This fork joins the tube of an ATV drive shaft to the cross of a universal joint. All distances are from the joint's centre.

- Two bearing cups, 20.03 mm js5, are pressed in on one axis. Their outer ends lie at 25.7 mm.
- A clip 22.6 mm across on each cup bears outward on the fork at 17 mm.
- The cross is 44.3 mm long over 11.6 mm trunnions, and goes in before the cups.
- The opposite yoke's ears are 30 mm discs reaching out to 26 mm on the crossing axis. They must swing 30 degrees.
- The S355 tube is 21 mm across, with its end face at 49 mm. It is bored to 12 mm for a depth of 20 mm, and bevelled 35 degrees for welding.
- Load: 8.8 kN on each cup, in opposite directions, reversing.
- Swept diameter: 70 mm at most.
- 40,000 a year.

Since it is welded to the tube, the yoke is S355, and at 40,000 a year it is drop-forged. It lies flat in the dies, with 5 degrees of draft.

The ears are 30 mm across, which leaves 5 mm around each 20 mm bore. Their inner faces are machined at 17 mm for the clips and the outer ones at 26 mm, so the cups sit 0.3 mm below the surface. The 34 mm gap lets the cross swing in with one trunnion deep in a bore. A 0.4 mm chamfer outside starts each cup.

At 30 degrees the opposite ear's corner dips 26 mm from the centre, so the throat is 27 mm deep on the axis.

The tube end is turned. A 12.02 mm spigot enters the tube by 18 mm, centres it and backs the weld. Its root lies at 47 mm, for a 2 mm gap, and the flank leans back 15 degrees to open the groove to 50.

The model, in CadQuery:

```python
"""Tube yoke."""

from math import radians, tan
import cadquery as cq

DRAFT, STOCK, EAR_STOCK = 5, 1.5, 2.2
EAR_R, EAR_IN, EAR_OUT, EAR_EDGE, EAR_BORE = 15, 17, 26, 3.5, 20
CLIP_FACE, RUN_OUT_R = 13.5, 3  # the ears' inner faces are flat this far past the bore's axis
BORE_LEAD, LEAD_ANGLE = 0.4, 30  # the chamfer that starts a cup in its bore
RIM_EDGE, RIM_STEP, THROAT_R, WAIST_R, BLEND = 1.5, 0.3, 5, 25, 2
SEAM_W, SEAM_H = 2.5, 0.4  # the ridge that the trimmed flash leaves
NECK_D, NECK_END, NECK_CHAMFER = 32, 45, 1.5
BEAD_D = 27
ROOT_AT = 47
ROOT_GAP = 2
SPIGOT_D, SPIGOT_L, SPIGOT_TIGHT, SPIGOT_LEAD = 12, 18, 0.02, 1
TUBE_AT = ROOT_AT + ROOT_GAP
TUBE_FORK = dict(width=16.6, arm=25, horn=(21, 28.5, 5), back=34.5, corner=(13, 24), floor=27, hub=(NECK_D, NECK_END), bell=(39, 20.5, 29.5, 7))


def fork(width, arm, horn, back, corner, floor, hub, bell):
    """A yoke's forging: two round ears on a U-shaped rim, and a bell that swells into it from the hub."""
    (horn_x, horn_z, horn_r), (corner_x, corner_z), (hub_d, hub_end), (foot, bell_r, shoulder, blend) = horn, corner, hub, bell

    inner, outer, slant = EAR_IN - EAR_STOCK, EAR_OUT + EAR_STOCK, 2 * EAR_R * tan(radians(DRAFT))
    ears = (
        cq.Workplane("XY", origin=(0, 0, -2 * EAR_R))
        .polyline([(inner, 0), (inner + slant, -2 * EAR_R), (outer - slant, -2 * EAR_R), (outer, 0)])
        .close()
        .extrude(4 * EAR_R)
        .intersect(cq.Workplane("YZ").circle(EAR_R).extrude(2 * EAR_OUT))
        .edges("%ELLIPSE")
        .fillet(EAR_EDGE)
        .mirror("YZ", union=True)
    )

    profile = (
        cq.Sketch()
        .polygon([(0, -5), (0, -2 * hub_end), (hub_d / 2, -2 * hub_end), (hub_d / 2, -foot), (bell_r, -shoulder), (bell_r, -5), (0, -5)])
        .vertices(">>Y[-2] or >>Y[-3]")
        .fillet(blend)
        .reset()
    )
    flat, end = width - RIM_STEP, -hub_end - STOCK
    flats = (
        cq.Workplane("YZ", origin=(-2 * EAR_OUT, 0, 0))
        .polyline([(flat, 0), (-flat, 0), (-flat, end), (0, end - flat * tan(radians(DRAFT))), (flat, end)])
        .close()
        .extrude(4 * EAR_OUT)
    )
    throat = (
        cq.Workplane("XZ", origin=(0, width, 0))
        .polyline([(-corner_x - 2.5, -floor - 2.5), (corner_x + 2.5, -floor - 2.5), (arm - 2, 0), (2 - arm, 0)])
        .close()
        .extrude(2 * width)
    )
    body = cq.Workplane("XZ").placeSketch(profile).revolve(360, (0, 0, 0), (0, 1, 0)).intersect(flats).cut(throat)

    outline = (
        cq.Workplane("XY")
        .moveTo(-horn_x, -horn_z)
        .threePointArc((0, -back), (horn_x, -horn_z))
        .lineTo(arm, 0)
        .lineTo(EAR_IN, 0)
        .lineTo(corner_x, -corner_z)
        .threePointArc((0, -floor), (-corner_x, -corner_z))
        .lineTo(-EAR_IN, 0)
        .lineTo(-arm, 0)
        .close()
    )
    plan = (
        cq.Sketch()
        .face(outline.val())
        .vertices(">>Y[-2]")
        .fillet(THROAT_R)
        .reset()
        .vertices("<Y")
        .fillet(horn_r)
        .reset()
    )
    waist = EAR_R - 0.7
    flank = (
        cq.Sketch()
        .polygon([(0, 1), (-waist, 1), (-waist, -3), (-width, 2 - corner_z), (-width, -hub_end), (0, -hub_end), (0, 1)])
        .vertices(">>Y[-2] or >>Y[-3]")
        .fillet(WAIST_R)
        .reset()
    )
    rim = (
        cq.Workplane("XZ")
        .placeSketch(plan)
        .extrude(width + 1, taper=DRAFT)
        .intersect(cq.Workplane("YZ", origin=(-2 * EAR_OUT, 0, 0)).placeSketch(flank).extrude(4 * EAR_OUT))
        .faces()
        .filter(lambda f: abs(f.normalAt().y) < 0.2 and f.Center().z < -4)
        .edges()
        .filter(lambda e: e.BoundingBox().ymax < -width / 2)
        .fillet(RIM_EDGE)
    )

    def where_ear_meets_rim(edge):
        middle = cq.Vertex.makeVertex(*edge.positionAt(0.5).toTuple())
        return edge.BoundingBox().ymin < -1 and all(part.val().distance(middle) < 1e-3 for part in (rim, ears))

    yoke = rim.union(ears).edges().filter(where_ear_meets_rim).fillet(BLEND).mirror("XZ", union=True).union(body)

    # the flash line
    parting = cq.Workplane("XZ", origin=(0, SEAM_W / 2, 0))
    ear_outlines = (
        parting.rarray(EAR_IN + EAR_OUT, 1, 2, 1)
        .rect(EAR_OUT - EAR_IN + 2 * EAR_STOCK, 2 * EAR_R)
        .extrude(SEAM_W)
        .edges("|Y")
        .fillet(EAR_EDGE)
    )
    flash = (
        parting.placeSketch(profile)
        .extrude(SEAM_W)
        .mirror("YZ", union=True)
        .intersect(cq.Workplane("XY").box(4 * EAR_OUT, 2 * SEAM_W, 2 * hub_end))
        .union(parting.placeSketch(plan).extrude(SEAM_W))
        .union(ear_outlines)
        .faces(">Y")
        .wires()
        .toPending()
        .offset2D(SEAM_H)
        .extrude(SEAM_W, combine=False)
        .cut(throat)
    )
    return yoke.union(flash)


def tube_yoke_forging():
    end, r = TUBE_AT + SPIGOT_L + STOCK, SPIGOT_D / 2 + STOCK
    stub = (
        cq.Sketch()
        .polygon([(0, -NECK_END), (0, -end - 2), (r, -end), (r, -ROOT_AT - 3), (BEAD_D / 2, -ROOT_AT - 0.5), (NECK_D / 2 - 0.5, -NECK_END), (0, -NECK_END)])
        .vertices(">>Y[-2] or >>Y[-3] or >>Y[-4]")
        .fillet(2)
        .reset()
    )
    return fork(**TUBE_FORK).union(cq.Workplane("XZ").placeSketch(stub).revolve(360, (0, 0, 0), (0, 1, 0)))


def machined(forging, *cut):
    """Faces, bores and chamfers the ears, and turns away the outline given as (radius, z) at the hub's end."""
    between = (
        cq.Workplane("XY")
        .box(2 * EAR_IN, 4 * EAR_R, 2 * (CLIP_FACE + RUN_OUT_R))
        .edges("|Y and <Z")
        .fillet(RUN_OUT_R)
    )
    outside = (
        cq.Workplane("XZ", origin=(0, 2 * EAR_R, 0))
        .rarray(2 * EAR_OUT + EAR_R, 1, 2, 1)
        .rect(EAR_R, 3 * EAR_R)
        .extrude(4 * EAR_R)
    )
    r, slope = EAR_BORE / 2, tan(radians(LEAD_ANGLE))
    bores = (
        cq.Workplane("XZ")
        .polyline([(EAR_IN, 0), (EAR_OUT, 0), (EAR_OUT, r + BORE_LEAD), (EAR_OUT - BORE_LEAD / slope, r), (EAR_IN, r)])
        .close()
        .revolve(360, (0, 0, 0), (1, 0, 0))
        .mirror("YZ", union=True)
    )
    turned = cq.Workplane("XZ").polyline(list(cut)).close().revolve(360, (0, 0, 0), (0, 1, 0))
    return forging.cut(between).cut(outside).cut(bores).cut(turned)


def neck_profile():
    """The turned end of a tube yoke as (radius, z), from the spigot's tip over the weld groove's flank to the neck."""
    r, tip = (SPIGOT_D + SPIGOT_TIGHT) / 2, -TUBE_AT - SPIGOT_L
    return [(r - SPIGOT_LEAD / 2, tip), (r, tip + SPIGOT_LEAD), (r, -ROOT_AT), (BEAD_D / 2, -NECK_END), (NECK_D / 2 - NECK_CHAMFER, -NECK_END), (NECK_D / 2 + 1, NECK_CHAMFER + 1 - NECK_END)]


tip = -TUBE_AT - SPIGOT_L

result = machined(tube_yoke_forging(), (0, tip), (0, tip - 9), (NECK_D / 2 + 1, tip - 9), *neck_profile()[::-1])
```
